- Lower front cover of an indoor mobile robot, exposed to knocks from trolleys and feet. It encloses electrics, so it must be flame retardant.
- Datum: floor under the drive axle; x across, y rearward, z up.
- Upper cover: same outline, 279.5 mm radius round the nose, flat sides 254 mm from the middle. The two meet at z 218, rising to z 240 over the cameras (x within ±128). The skirt must come off first.
- Rear skirt: meets it at y −46. One M4 screw a side, at z 76, holds both.
- Frame: two M4 nuts at x ±42, z 76, in a face at y −265. For the side screws, an M4 threaded post on each side, 7.1 mm across, ends at x ±248.6, at y −46, z 76.
- Two stacked cameras need a 126 x 37 mm view centred at z 199.5.
- Docking plug enters at z 148, through 56 x 40 mm.
- The floor has edges up to 3 mm.
- 1,000 a year.

A rounded nose with a recess and two windows cannot be folded. At 1,000 a year an injection mould pays, and it forms the windows without trimming. PC-ABS of V0 grade takes knocks and meets the fire demand; its colour is moulded in.

The wall is 3 mm. The part draws off along y, so its flat sides lean in by 1 degree from the seam and the windows narrow by 2 degrees. The lower edge stays 33 mm above the floor.

Along the top, a 1.4 mm outer lip laps 5 mm over the upper cover, so the skirt lifts away first. The camera window sits in a hollow with slanted ends. A shallow crease runs under the docking window.

The two front screws sit in wells with a 2.5 mm floor, so their heads lie below the surface. At each side the seam cuts through the screw hole, and one screw clamps both skirts.

The part in CadQuery (millimetres):

```python
"""Front skirt."""

import math
import cadquery as cq

SIDES = (1, -1)  # left, right
CLEAR, WIDE = 4.5, 5.2  # M4 clearance holes, and the same across bends
BASE_R, BASE_HALF, BASE_BLEND = 279.5, 254, 120
SEAM_Y, SEAM_GAP, BELT_GAP, SKIN_T, SKIN_DRAFT = -46, 1, 0.6, 3, 1  # the side flats lean in from the seam by the draft
SKIRT_Z, BELT_Z, BROW_Z, BROW_X = 33, 218, 240, (128, 143)
SKIN_PROFILE = [(7, SKIRT_Z), (2.5, 66, 120), (0, 200, 600), (0, 342)]
LAP_H, LAP_T = 5, 1.4  # the skirts lap over the collars, so that they come off first
EYE_PROFILE = [(-286, 228), (-257.5, 221), (-263, 178), (-286, 171)]  # camera recess, (y, z)
EYE_WINDOW, EYE_WINDOW_Z = (126, 37), 199.5
EYE_END, EYE_SLANT, EYE_DRAFT = (93, -260), 23, 15  # the recess is a trapezoid
DOCK_WINDOW, DOCK_Z = (56, 40), 148
CHIN_PROFILE = [(-281, 127), (-272.5, 119), (-281, 112)]  # crease under the charging socket
SKIRT_SCREW_X = 42
SKIRT_SCREW_Z = 76
SKIRT_SEAT_Y = 265
WELL_FLOOR = 2.5


def sin(degrees):
    return math.sin(math.radians(degrees))


def cos(degrees):
    return math.cos(math.radians(degrees))


def outline(points):
    """A polygon; a third number rounds that corner."""
    sketch = cq.Sketch().polygon([p[:2] for p in [*points, points[0]]])
    for p in points:
        if len(p) > 2:
            corner = cq.selectors.NearestToPointSelector((p[0], p[1], 0))
            sketch = sketch.reset().vertices(corner).fillet(p[2])
    return sketch.reset()


def cones(centres, d0, d1, y0, y1):
    """Cones that are d0 across at y0 and widen forward to d1 at y1."""
    length = y0 - y1
    taper = -math.degrees(math.atan((d1 - d0) / 2 / length))
    return cq.Workplane("XZ", origin=(0, y0, 0)).pushPoints(centres).circle(d0 / 2).extrude(length, taper=taper)


def hull(wall=0):
    """The outer body of the front half of the base, 60 deep, or the room inside a wall of that thickness."""
    # the plan: side flats, blended into the round nose, running 20 past the seam
    along = cq.Vector(-sin(SKIN_DRAFT), -cos(SKIN_DRAFT), 0)
    inward = cq.Vector(-cos(SKIN_DRAFT), sin(SKIN_DRAFT), 0)
    seam = cq.Vector(BASE_HALF, SEAM_Y, 0)
    start = seam - along * 20
    offset = seam.dot(inward) + BASE_BLEND
    centre = inward * offset + along * math.sqrt((BASE_R - BASE_BLEND) ** 2 - offset**2)
    flat = centre - inward * BASE_BLEND
    nose = centre * (BASE_R / (BASE_R - BASE_BLEND))
    path = (
        cq.Workplane("XY")
        .moveTo(start.x, start.y)
        .lineTo(flat.x, flat.y)
        .tangentArcPoint((nose.x, nose.y), relative=False)
        .threePointArc((0, -BASE_R), (-nose.x, nose.y))
        .tangentArcPoint((-flat.x, flat.y), relative=False)
        .lineTo(-start.x, start.y)
        .wire()
        .val()
    )

    (foot, z0), first, *rest = SKIN_PROFILE
    over = 32  # it runs on below the skin
    line = [(foot + (foot - first[0]) * over / (first[1] - z0), z0 - over), first, *rest]
    profile = [(60, z0 - over), (60, rest[-1][1]), *line[::-1]]
    plane = cq.Plane(origin=start, xDir=inward, normal=inward.cross(cq.Vector(0, 0, 1)))
    return cq.Workplane(plane).placeSketch(outline([(p[0] + wall, *p[1:]) for p in profile])).sweep(path)


def nose_recess(eye, wall=0):
    """The hollow round the cameras, or the crease under the charging socket."""
    recess = cq.Workplane("YZ").polyline(EYE_PROFILE if eye else CHIN_PROFILE).close()
    if wall:
        recess = recess.offset2D(wall, "intersection")
    recess = recess.extrude(125, both=True)
    for side in SIDES if eye else ():
        normal = (side * cos(EYE_SLANT) * cos(EYE_DRAFT), sin(EYE_DRAFT), -sin(EYE_SLANT) * cos(EYE_DRAFT))
        plane = cq.Plane(origin=(side * EYE_END[0], EYE_END[1], EYE_WINDOW_Z), normal=normal)
        recess = recess.cut(cq.Workplane(plane).workplane(offset=wall).rect(200, 200).extrude(100))
    return recess


def skin_body(wall=0):
    """The hull with the hollows that the skirt shows."""
    return hull(wall).cut(nose_recess(True, wall)).cut(nose_recess(False, wall))


def below_belt(drop=0):
    """All that lies under the line between skirt and collar, lowered by drop."""
    turn = math.atan2(BROW_Z - BELT_Z, BROW_X[1] - BROW_X[0])
    x0, x1 = [x - drop * math.tan(turn / 2) for x in BROW_X]
    belt, brow = BELT_Z - drop, BROW_Z - drop
    half = [(300, 0), (300, belt), (x1, belt, 6 + drop), (x0, brow, 7 - drop)]
    points = [*half, *[(-p[0], *p[1:]) for p in half[::-1]]]
    return cq.Workplane("XZ").placeSketch(outline(points)).extrude(300)


def drafted_window(size, z, r):
    """An opening that narrows by two degrees toward the inside."""
    inner, outer = [
        cq.Sketch().rect(size[0] + g, size[1] + g).vertices().fillet(r + g / 2).reset() for g in (-0.9, 1)
    ]
    return (
        cq.Workplane("XZ", origin=(0, -235, z))
        .placeSketch(inner, outer.moved(cq.Location(cq.Vector(0, 0, 290 - 235))))
        .loft()
    )


screws = [(side * SKIRT_SCREW_X, SKIRT_SCREW_Z) for side in SIDES]

# The skin, from the seam forward and up to the belt line
room = cq.Workplane("XY").box(600, 300, 400, centered=(True, False, False))
room = room.translate((0, SEAM_Y - SEAM_GAP / 2 - 300, SKIRT_Z))
skirt = skin_body().cut(skin_body(SKIN_T)).intersect(below_belt()).intersect(room)

# The half of the wall that the collar takes at the belt line
skirt = skirt.cut(hull(LAP_T).cut(below_belt(LAP_H + BELT_GAP)))

# Screw bosses
bosses = cones(screws, 13, 14, -SKIRT_SEAT_Y, -290)
skirt = skirt.union(hull(SKIN_T / 2).intersect(bosses))

# One screw on each side holds both skirts, in a notch of each
skirt = skirt.cut(
    cq.Workplane("YZ", origin=(0, SEAM_Y, SKIRT_SCREW_Z)).circle(CLEAR / 2).extrude(300, both=True)
)

# Screw wells
skirt = skirt.cut(
    cq.Workplane("XZ", origin=(0, -SKIRT_SEAT_Y, 0)).pushPoints(screws).circle(WIDE / 2).extrude(4)
)
skirt = skirt.cut(cones(screws, 8.6, 9.6, -(SKIRT_SEAT_Y + WELL_FLOOR), -290))

# Windows
skirt = skirt.cut(drafted_window(EYE_WINDOW, EYE_WINDOW_Z, 7))
skirt = skirt.cut(drafted_window(DOCK_WINDOW, DOCK_Z, 3))

result = skirt
```
